Where a rocker shaft leaves the rover's underside we need an end cover. It holds the outer shaft bearing, carries a shaft seal and shuts six open holes in the bearing block, behind which the differential runs.

From the shaft's axis, y up: the bearing block behind it has a 55 mm bore, open for 2 mm in front of the bearing's outer ring, and six M5 threads on a 70 mm circle, the first one level. The seal is 35 x 47 x 7. The block's open holes are 16 across, at (±43, ±17) and (±10, 44). The floor's underside is at y 56.7; M3 screws come down through it at 90 fore and aft, 4 mm outboard of the block's face. They pass 100 N m of the body's pitching into this part. Outboard, 50 mm are free. Fine sand outside, four a year.

This plate is bearing cover, seal housing and bracket in one. I mill it from 6061-T6, 8 mm thick without its spigot.

A spigot 54.97 mm across and 2 mm long fills the open part of the block's bore. It centres the plate and holds the bearing's outer ring. The 47 mm bore runs straight through and takes the 7 mm seal.

The outline is a half circle of 102 mm radius under a flat top edge. It covers the block's six holes with over 4 mm to spare, and is wide enough for the screws at 90 fore and aft. Those are 180 mm apart, so 100 N m pulls one M3 with 556 N, about 110 MPa in the screw. Their threads are 7 mm deep in the middle of the top edge.

The six M5 heads are sunk 5.3 mm, so the outside stays flat.

CAD program (CadQuery, mm):

```python
"""Cheek."""

import math
import cadquery as cq


def ring(circle, count, first=0):
    """Points evenly spaced on a bolt circle."""
    return [(circle / 2 * math.cos(a), circle / 2 * math.sin(a)) for a in (math.radians(first + 360 * k / count) for k in range(count))]


def both(*sizes):
    """Each size to either side of the middle."""
    return sorted({s * v for v in sizes for s in (-1, 1)})


PITCH = {3: 0.5, 4: 0.7, 5: 0.8, 6: 1, 8: 1.25}
TAP_DRILL = {3: 2.5, 4: 3.3, 5: 4.2, 6: 5, 8: 6.8}
CLEAR = {3: 3.4, 4: 4.5, 5: 5.5, 6: 6.6, 8: 9}
COUNTERBORE = {3: (6, 3.3), 4: (7.5, 4.2), 5: (10, 5.3), 6: (11, 6.5)}  # diameter, depth
RUN_OUT = 3  # pitches drilled past a blind thread
SLIP = 0.03
EDGE = 0.5  # lead-in chamfers
PIVOT_Z = 390
PIVOT_BEARING_D = 55
PIVOT_BEARING_W = 13
PIVOT_RACE_D = 47
BLOCK_SEAT = 15
BOX_Z = 448
PANEL_T = 1.2
FLOOR_T = 2.5
FLOOR_TOP = BOX_Z + PANEL_T
FLOOR_UNDER = FLOOR_TOP - FLOOR_T
BLOCK_TOP = FLOOR_UNDER - PIVOT_Z
CHEEK_R, CHEEK_T, CHEEK_HOLES = 102, 8, ring(70, 6)
FRAME_SCREW_YS = both(90)
FRAME_THREAD = 7


def drilled_depth(size, thread):
    return thread + RUN_OUT * PITCH[size]


def tap(body, points, size, thread):
    """Blind tapped holes."""
    return (
        body.pushPoints(points).hole(size, thread)
        .pushPoints(points).hole(TAP_DRILL[size], drilled_depth(size, thread))
    )


CHEEK_SPIGOT = BLOCK_SEAT - PIVOT_BEARING_W

spigot = (
    cq.Workplane("XY")
    .circle((PIVOT_BEARING_D - SLIP) / 2)
    .extrude(-CHEEK_SPIGOT)
    .faces("<Z").edges().chamfer(EDGE)
)

part = (
    cq.Workplane("XY")
    .moveTo(-CHEEK_R, BLOCK_TOP)
    .threePointArc((0, BLOCK_TOP - CHEEK_R), (CHEEK_R, BLOCK_TOP))
    .close()
    .extrude(CHEEK_T)
    .union(spigot)
    .faces(">Z").workplane(origin=(0, 0, 0))
    .hole(PIVOT_RACE_D)
    .faces(">Z").edges(cq.selectors.RadiusNthSelector(0)).chamfer(EDGE)
    .faces(">Z").workplane(origin=(0, 0, 0))
    .pushPoints(CHEEK_HOLES)
    .cboreHole(CLEAR[5], *COUNTERBORE[5])
)

result = tap(
    part.faces(">Y").workplane(origin=(0, 0, CHEEK_T / 2)),
    [(x, 0) for x in FRAME_SCREW_YS],
    3,
    FRAME_THREAD,
)
```
